Design the pivot pin for a clamping lever on a hose coupling.
- Two lugs, each 6.75 mm thick, stand 14 mm apart. Measured from the first lug's outer face, they fill 0 to 6.75 mm and 20.75 to 27.5 mm.
- The first lug has a 5.5 mm reamed hole, the second a 6.0 mm one, in line.
- Between them turns the lever's hub: 13.4 mm wide, 6.0 mm bore. It must swing freely.
- The pin goes in from the second lug's side only, and ends flush with both outer faces. It must not turn, rock or work loose in the lugs, nor go in too far.
- For repair it can be punched out from the first lug's side.
- The lever loads it with 2.45 kN, shared by the two lugs.
- It lives outdoors, among fuel and chemical splashes.
- The coupling maker needs 40,000 a year.

Because the pin enters from one side, the end that grips the far lug must first pass the near lug and the hub. That gives a stepped pin, 27.5 mm long. Its tail is 5.58 mm: free in the 6 mm holes, tight in the 5.5 mm one. The near end is 6.08 mm and grips the 6 mm hole. Both ends carry a straight knurl 6 mm long, with 14 flutes, so the pin is held at two places and cannot rock.

The shank between them is 5.92 mm, which leaves the hub 0.08 mm of play. Its step, 6.75 mm from the tail's end, seats on the far lug's inner face and stops the pin flush.

In shear the tail is weakest: 1225 N on 24.5 mm² is 50 MPa, low for stainless 304; bending is to be tested. At 40,000 a year the pin is cut from wire and headed, with rolled knurls.

The part in FreeCAD (millimetres):

```python
"""Pin."""

import FreeCAD as App
import Part
from FreeCAD import Vector

LUG_SPAN, LUG_GAP = 27.5, 14
PIVOT_D = 6
TAIL_HOLE_D = 5.5  # the hole in the first lug
LUG_T = (LUG_SPAN - LUG_GAP) / 2
PIN_D, PIN_LEAD, PIN_STEP = PIVOT_D - 0.08, 0.5, 0.3  # the step to the tail seats on the first lug
KNURL_D, TAIL_D = PIVOT_D + 0.08, TAIL_HOLE_D + 0.08  # rolling raises the teeth to 0.25 over their holes; their tips are left off
KNURL_LENGTH = 6
FLUTES, FLUTE_DEPTH, PIN_EDGE = 14, 0.3, 0.2


def pin_profile():
    tail, shank, knurl, knurl_from = TAIL_D / 2, PIN_D / 2, KNURL_D / 2, LUG_SPAN - KNURL_LENGTH
    return [(0, 0), (tail - PIN_EDGE, 0), (tail, PIN_LEAD), (tail, LUG_T), (shank, LUG_T + PIN_STEP), (shank, knurl_from - PIN_LEAD),
            (knurl, knurl_from), (knurl, LUG_SPAN - PIN_EDGE), (knurl - PIN_EDGE, LUG_SPAN), (0, LUG_SPAN)]


points = [Vector(r, 0, z) for r, z in pin_profile()]
pin = Part.Face(Part.makePolygon(points + points[:1])).revolve(Vector(0, 0, 0), Vector(0, 0, 1), 360)
for d, start in ((TAIL_D, 0), (KNURL_D, LUG_SPAN - KNURL_LENGTH)):  # the knurls' flutes
    r = d / 2
    corners = [
        Vector(r + FLUTE_DEPTH, 0, start),
        Vector(r, FLUTE_DEPTH, start),
        Vector(r - FLUTE_DEPTH, 0, start),
        Vector(r, -FLUTE_DEPTH, start),
    ]
    flute = Part.Face(Part.makePolygon(corners + corners[:1])).extrude(Vector(0, 0, KNURL_LENGTH))
    flutes = [flute.rotated(Vector(0, 0, 0), Vector(0, 0, 1), 360 * i / FLUTES) for i in range(FLUTES)]
    pin = pin.cut(flutes)

result = pin
Part.show(result)
```
